This upright wall ties a sliding arm's carrier to its lift; positions are (along, up) from mid-length and the arm's underside. Outside, two risers at ±100 have M8 threads at −56.5, −1.5, 53.5 and 108.5 up, the one at −100 also an 8 mm dowel at −29 and a diamond pin at 81; a nut housing has M6 threads at (±19, 12 and 40), and an oil tube of 4 mm passes at (0, 55). The lift's guard sheet stands 1.5 mm off the wall's outer face. Inside, a 20 mm shelf centred at −36.5 has M8 threads at ±50 and ±150 and dowel holes at ±125, the one at 125 for a diamond pin; a stop striker at (−60, 38) has M6 threads 16 to each side and a dowel hole between, all for 8 mm pins. A roof at 123 up takes M6 screws at −140, −30 and 140, and end sheets 330 apart take M5 at 35 and 95 up. The striker takes 3.7 kN lengthwise; 120 a year.

Everything meets on two faces and three edges, so a flat plate does it: 330 long, 200 high and 15 mm thick, milled from 6061. It runs from 77 below the arm to the roof, which leaves 13 mm of plate under the sunk heads of the lowest riser screws.

Thickness follows from the screws. An M8 head sunk 8.5 mm still has 6.5 mm under it, and an M6 thread in the top edge keeps 4.5 mm on each side. Heads must be sunk on both faces: the arm passes inside, and outside a riser covers one striker screw and the guard, 1.5 mm away, would catch the other heads.

The striker's 3.7 kN goes through its 8 mm dowel at 3700 / 50 = 74 MPa, so its two screws needn't take the shear. Only the riser at −100 is dowelled; the other can settle to its own rail. The second pin of each pair is a diamond pin, so both holes can be round. The oil tube gets a 7 mm hole.

The part in build123d (millimetres):

```python
"""Saddle back."""

import math
from dataclasses import dataclass, replace
from build123d import *

RIGHT = (1, 0, 0)
LEFT = (-1, 0, 0)
BACK = (0, 1, 0)
UP = (0, 0, 1)
DOWN = (0, 0, -1)
ORIGIN = (0, 0, 0)


def both(size):
    return -size, size


def span(middle, size):
    return middle - size / 2, middle + size / 2


def row(middle, pitch, count):
    return [middle + pitch * (k - (count - 1) / 2) for k in range(count)]


def grid(*axes):
    xs, ys, zs = (a if isinstance(a, (list, tuple)) else [a] for a in axes)
    return [(x, y, z) for x in xs for y in ys for z in zs]


def point(frame, at):
    return (frame * Pos(*at)).position


def heading(frame, way):
    return point(frame, way) - frame.position


def facing(at, along, up):
    return Plane(at, x_dir=along, z_dir=up).location


PITCH = {3: 0.5, 4: 0.7, 5: 0.8, 6: 1, 8: 1.25, 10: 1.5, 20: 2.5}
CLEAR = {3: 3.4, 4: 4.5, 5: 5.5, 6: 6.6, 8: 9, 10: 11}
COUNTERBORE = {4: 8, 5: 9.5, 6: 11, 8: 14.5, 10: 17.5}
LEAD_IN = 0.5
DOWEL_SLIP = 2  # a dowel's slot is so much longer than it is wide (H7)


class Pattern:
    def moved(self, *frames):
        return [replace(self, at=[tuple(point(f, p)) for p in self.at], way=tuple(heading(f, self.way))) for f in frames]

    def lifted(self, height):
        return [Vector(p) + Vector(self.way) * height for p in self.at]


@dataclass(frozen=True)
class Screws(Pattern):
    """A set of like screws. at: points on the tapped face; way: toward the heads; grip: what they clamp; sunk: counterbore."""

    d: float
    length: float
    at: list
    way: tuple
    grip: float
    sunk: float = 0

    def threads(self, depth):
        return [dict(male=False, d=self.d, pitch=PITCH[self.d], **{"from": list(a), "to": list(b)}) for a, b in zip(self.lifted(0), self.lifted(-depth))]


@dataclass(frozen=True)
class Dowels(Pattern):
    """A set of like dowels (ISO 2338 m6 in H7), half in each piece. at: points on the joint face; way: out of the piece that they are pressed into."""

    d: float
    length: float
    at: list
    way: tuple
    slotted: bool = False  # a pair far apart: the second meets a slot

    @property
    def depth(self):
        return self.length / 2 + 1.5

    @property
    def second(self):
        """The second dowel's place on the joint face, x along the line of the two."""
        first, second = map(Vector, self.at)
        return Plane(second, x_dir=second - first, z_dir=self.way)


@dataclass(frozen=True)
class Guide:
    """Profile rail with square blocks (HGR / HGH..CA); along x, the rail's foot on z = 0."""

    rail_w: float
    rail_h: float
    pitch: float
    holes: int
    end: float
    rail_screw: tuple  # thread, length, counterbore depth
    block_l: float
    block_w: float
    height: float
    block_holes: tuple  # along, across, thread, depth
    shoulder: float  # height of the datum wall that the rail is pushed against

    @property
    def length(self):
        return self.pitch * (self.holes - 1) + 2 * self.end

    @property
    def rail_screws(self):
        d, length, sunk = self.rail_screw
        return Screws(d, length, grid(row(0, self.pitch, self.holes), 0, 0), UP, self.rail_h, sunk)

    def block_screws(self, length=0, grip=0, sunk=0):
        along, across, d, _ = self.block_holes
        return Screws(d, length, grid(span(0, along), span(0, across), self.height), UP, grip, sunk)


LIFT_GUIDE = Guide(23, 22, 60, 9, 20, (6, 25, 9), 84, 48, 40, (35, 35, 6, 8), 4)  # size 25
REACH_GUIDE = Guide(20, 17.5, 60, 18, 20, (5, 20, 8.5), 78, 44, 30, (36, 32, 5, 6), 3.5)  # size 20
FLANGE_T = 3
SPINE_X = (34, 54)
SADDLE_Z = 327
LIFT_RAIL_Y = 100
LIFT_RAIL_AT = [facing((SPINE_X[0] + LIFT_GUIDE.shoulder, y, SADDLE_Z), UP, LEFT) for y in both(LIFT_RAIL_Y)]
HOUSING = (54, 120, 50)
ARM_T = 15
ARM_H = 138
SADDLE_IN, SADDLE_L, BACK_T, OUTER_T, SHELF_T, ROOF_T, RISER = 78, 330, 15, 12, 20, 15, (42, 60, 200)
BLOCK_FACE_X = SPINE_X[0] + LIFT_GUIDE.shoulder - LIFT_GUIDE.height
SADDLE_UP = 26  # middle of the lift blocks above the arm's underside
SADDLE = Pos(BLOCK_FACE_X - RISER[0] - BACK_T - SADDLE_IN, 0, SADDLE_Z - SADDLE_UP)  # the carrier's origin, from the lift screw's axis and the top of the lift's foot
IN_SADDLE = SADDLE.inverse()
SHELF_TOP, ROOF_Z, BACK_Z = REACH_GUIDE.shoulder - REACH_GUIDE.height, ARM_H - ROOF_T, -77
SHELF_MID, SADDLE_X = SHELF_TOP - SHELF_T / 2, (-SADDLE_IN - OUTER_T, SADDLE_IN + BACK_T)
BACK_MID, OUTER_MID = SADDLE_IN + BACK_T / 2, -SADDLE_IN - OUTER_T / 2
RISER_FACE = LIFT_GUIDE.height + RISER[0]  # above the rail's foot
RISER_SCREWS = Screws(8, 20, grid(row(0, 55, 4), 0, RISER_FACE), UP, BACK_T, 8.5)
RISER_DOWELS = Dowels(8, 20, grid(both(55), 0, RISER_FACE), UP)  # in the front riser only, so that the rear one finds its own rail
SADDLE_SCREWS, SADDLE_DOWELS = RISER_SCREWS.moved(*[IN_SADDLE * at for at in LIFT_RAIL_AT]), RISER_DOWELS.moved(IN_SADDLE * LIFT_RAIL_AT[0])
HOUSING_SCREWS = Screws(6, 20, grid(SADDLE_X[1], both(19), span(SADDLE_UP, 28)), LEFT, BACK_T, 6.5)
SHELF_SCREWS = Screws(8, 25, grid(SADDLE_IN, [-150, -50, 50, 150], SHELF_MID), RIGHT, BACK_T, 8.5)
SHELF_DOWELS = Dowels(8, 20, grid(SADDLE_IN, both(125), SHELF_MID), LEFT)
ROOF_SCREWS = [Screws(6, 25, grid(x, [-140, -30, 140], ROOF_Z), UP, ROOF_T) for x in (OUTER_MID, BACK_MID)]
SADDLE_END_SCREWS = [Screws(5, 12, grid([OUTER_MID, BACK_MID], s * SADDLE_L / 2, [35, 95]), (0, s, 0), FLANGE_T) for s in both(1)]
REACH_STRIKER_AT = facing((SADDLE_IN, -60, ARM_T + 23), BACK, RIGHT)
REACH_STRIKER_SCREWS, REACH_STRIKER_DOWELS = Screws(6, 20, grid(both(16), 0, 0), UP, BACK_T, 7), Dowels(8, 20, [ORIGIN], DOWN)
NUT_OIL_AT = (64, 0, SADDLE_UP + HOUSING[2] / 2 + 4)
SADDLE_OIL_D = 7


def slab(xs, ys, zs, mode=Mode.ADD):
    with Locations((min(xs), min(ys), min(zs))):
        Box(*(max(a) - min(a) for a in (xs, ys, zs)), align=Align.MIN, mode=mode)


def rounds(points, way, d, length, mode=Mode.ADD):
    with Locations(*[Plane(Vector(p), z_dir=Vector(way)).location for p in points]):
        Cylinder(d / 2, length, align=(Align.CENTER, Align.CENTER, Align.MIN), mode=mode)


def holes(points, way, d, depth):
    rounds(points, way, d, depth, Mode.SUBTRACT)


def seats(points, way, d, depth):
    """Reamed or bored holes with a lead-in."""
    holes(points, way, d, depth)
    with Locations(*[Plane(Vector(p), z_dir=Vector(way)).location for p in points]):
        Cone(d / 2 + LEAD_IN, d / 2, LEAD_IN, align=(Align.CENTER, Align.CENTER, Align.MIN), mode=Mode.SUBTRACT)


def clearance(*sets):
    for s in sets:
        holes(s.at, s.way, CLEAR[s.d], s.grip)
        if s.sunk:
            holes(s.lifted(s.grip - s.sunk), s.way, COUNTERBORE[s.d], s.sunk)


def tapped(*sets, depth=None):
    """Threads at their major diameter; blind ones run four pitches past the screw's tip."""
    for s in sets:
        holes(s.at, -Vector(s.way), s.d, depth or math.ceil(s.length - s.grip + s.sunk + 4 * PITCH[s.d]))


def pressed(*sets, depth=None):
    """Reamed holes in the piece that holds the dowels."""
    for s in sets:
        seats(s.at, -Vector(s.way), s.d, depth or s.depth)


def located(*sets, depth=None):
    """Reamed holes, or a hole and a slot, in the piece that is set on the dowels."""
    for s in sets:
        seats(s.at[:1] if s.slotted else s.at, s.way, s.d, depth or s.depth)
        if s.slotted:
            dowel_slot(s.second, s.d, depth or s.depth)


def dowel_slot(mouth, d, depth):
    for width, amount, taper in ((d, depth, 0), (d + 2 * LEAD_IN, LEAD_IN, 45)):
        with BuildSketch(mouth) as slot:
            SlotCenterToCenter(DOWEL_SLIP, width)
        extrude(slot.sketch, amount, taper=taper, mode=Mode.SUBTRACT)


with BuildPart() as p:
    slab((SADDLE_IN, SADDLE_X[1]), span(0, SADDLE_L), (BACK_Z, ROOF_Z))
    clearance(*SADDLE_SCREWS, HOUSING_SCREWS, SHELF_SCREWS, *REACH_STRIKER_SCREWS.moved(REACH_STRIKER_AT))
    holes([(SADDLE_IN, *NUT_OIL_AT[1:])], RIGHT, SADDLE_OIL_D, BACK_T)
    tapped(ROOF_SCREWS[1], *SADDLE_END_SCREWS)
    pressed(SHELF_DOWELS, *REACH_STRIKER_DOWELS.moved(REACH_STRIKER_AT))
    located(*SADDLE_DOWELS)

result = p.part
```
